While a busway switch is ON, its cover must not open, except for an electrician with a screwdriver. The catch that does this rides on the cover's inside and turns on an upright 8 mm pivot. 2,000 a year, indoors.

Measured from the pivot, x right and y back: the cover's inner face is at y -14.5, with a slot 12.5 wide and 2.5 high centred at x 19.5, level with the catch. At ON a steel horn, 3 thick, stands at x -4 to -1, y 49 to 58.7; at OFF it is gone. The horn's back is an arc of radius 28 about a shaft at y 84, 9 below the catch's underside. The catch lies on a bracket that ends at y 23.5, and under the pivot's 13 mm head. The catch must hold behind the horn, let go when a blade is pushed in about 2 mm, and allow the cover to be shut again at ON.

A return spring, anchored at x 22, y 16, pulls 15 N with 32 mm between its ends. A 100 N tug on the cover's free edge puts 170 N on the horn.

One flat bell crank does all three jobs, so it is laser cut from 3 mm S355, without a bend, and blackened.

The long arm passes 1 mm to the left of the horn, and a 6 mm barb reaches behind it with 1 mm of play. The horn lies wholly to the left of the pivot, so a tug on the cover turns the barb further in. The arm is 10 wide, and weakest at the 4 mm hole for the spring's pin: 170 x 7.5 / (3 x (10³ - 4³) / 60) + 170 / 18 = 37 MPa from the pull alone. But the horn's round back meets the barb's upper edge, 12 above the shaft and 25.3 in front of it, so it also presses the barb down, with up to 170 x 12 / 25.3 = 81 N. This bends the arm over the bracket's end, 36.2 from the barb, against the far rim of the pivot's head, 30 from that end; the pull, 1.5 above the arm's middle, adds to it. At the hole that makes (81 x 36.2 + 170 x 1.5) x 22.5 / 30 / (6 x 3² / 6) = 266 MPa more. The sum, 303 MPa, stays under the 355 MPa at which S355 yields, but with little to spare.

The short tail rests on the cover right behind the slot. Pushed in 2 mm at 19.5 mm from the pivot, it turns the catch 6 degrees and moves the barb 6 mm, which clears the horn. The spring acts 16 mm from the pivot, so this takes 15 x 16 / 19.5 = 12 N. A heel meets the cover at 8 degrees and ends the swing.

The barb's sloping back lets the horn push it aside when the cover is shut at ON.

The part in build123d (millimetres):

```python
"""Cover catch. About its pivot: the barb hooks behind the horn. The tail lies behind the cover's slot, and a screwdriver pushed in there swings the barb aside."""

from math import asin, cos
from build123d import *

SHEET, PLATE = 1.5, 3  # cover; catch and horn
PLAY = 0.3
RELEASE_AT = (185.5, 221.5)
PIVOT = (100, 211)
FORK_X = 162
RIVET_SHOULDER = (8, 3.3)
PIVOT_HOLE = RIVET_SHOULDER[0] + PLAY
POST_D = 4
HORN_RADII = (28, 36)
CATCH_PIVOT, CATCH_Z, CATCH_POST, CATCH_SWING = (FORK_X + PLATE + 1, 16), RELEASE_AT[1] - PLATE / 2, (-10, 16), 8

cover = SHEET - CATCH_PIVOT[1]
barb = PIVOT[0] - CATCH_PIVOT[1] - HORN_RADII[0] * cos(asin((CATCH_Z + PLATE - PIVOT[1]) / HORN_RADII[0])) + 1
heel = Vector(-15, cover).rotate(Axis.Z, -CATCH_SWING)
with BuildPart() as catch:
    with BuildSketch():
        Polygon(heel, (4, cover + 4), (12, cover), (27, cover), (27, cover + 7), (5, 8), (-5, 10), (-5, barb), (1, barb), (1, barb + 2), (-7, barb + 13), (-15, barb + 13), (-15, 0), align=None)
        fillet(vertices().filter_by(lambda p: p.Y > cover + 3), 1)
        Circle(PIVOT_HOLE / 2, mode=Mode.SUBTRACT)
        with Locations(CATCH_POST):
            Circle(POST_D / 2, mode=Mode.SUBTRACT)
    extrude(amount=PLATE)

result = catch.part
```
